- Four uprights join the lower and upper side members of a floor-standing saw's welded frame: 800 a year.
- Below: the top of a sill, a tube 50 mm wide with 3 mm walls. This is the height datum.
- Above: the underside of a beam of the same width, 225 mm higher.
- Between the legs, a hatch that comes out sideways begins 58 mm from each leg's middle.
- The rear two also hold a 2 mm service plate with valves and a fan. It lies on their rear faces, with M4 screws on the leg's middle line, 50 and 175 mm above the sill.
- Load: 2,450 N down, if a 500 kg machine rocks on two legs. Sideways 525 N, a quarter of the table drive's 2,100 N peak thrust.
- An electronics box stands 4 mm inside the sills' inner sides.
- Indoors, dry, 20 to 25 °C.

A length of 100 × 50 × 3 mm S235 tube does this job with two saw cuts. Its 50 mm width matches sill and beam, so the side walls stand over the sill's walls and the load doesn't bend the sill's top. The 100 mm side lies along the sill and gives the corners of the side frame a long weld.

Downward, 2,450 N on about 830 mm² at the holes is 3 MPa. Sideways, even as a plain cantilever, 525 N × 225 mm over a section modulus of 14,500 mm³ is 8 MPa.

The service plate's M4 screws need more thread than a 3 mm wall gives, and no nut can be held inside. The rear face therefore has two 6 mm holes for blind rivet nuts. The front legs have the same holes and leave them empty, so one piece fits all four places. The legs are powder coated with the welded frame.

The part in OpenSCAD (millimetres):

```openscad
// Leg.

$fn = 96;

tube_w = 50;
tube_h = 100;
tube_wall = 3;
tube_r = 5;
sill_z = 50;
beam_z = 375;
sill_top = sill_z + tube_h;
leg_hole_zs = [200, 325];

rivet_nut_d = 6;

eps = 0.01;


module rounded_rectangle(w, h, r) {
    offset(r = r)
        square([w - 2 * r, h - 2 * r], center = true);
}


module box_section(w, h, wall, r) {
    difference() {
        rounded_rectangle(w, h, r);
        rounded_rectangle(w - 2 * wall, h - 2 * wall, r - wall);
    }
}


difference() {
    linear_extrude(height = beam_z - sill_top)
        box_section(tube_w, tube_h, tube_wall, tube_r);

    for (z = leg_hole_zs)
        translate([0, tube_h / 2 + eps, z - sill_top])
            rotate([90, 0, 0])
                cylinder(d = rivet_nut_d, h = tube_wall + 2 * eps);
}
```
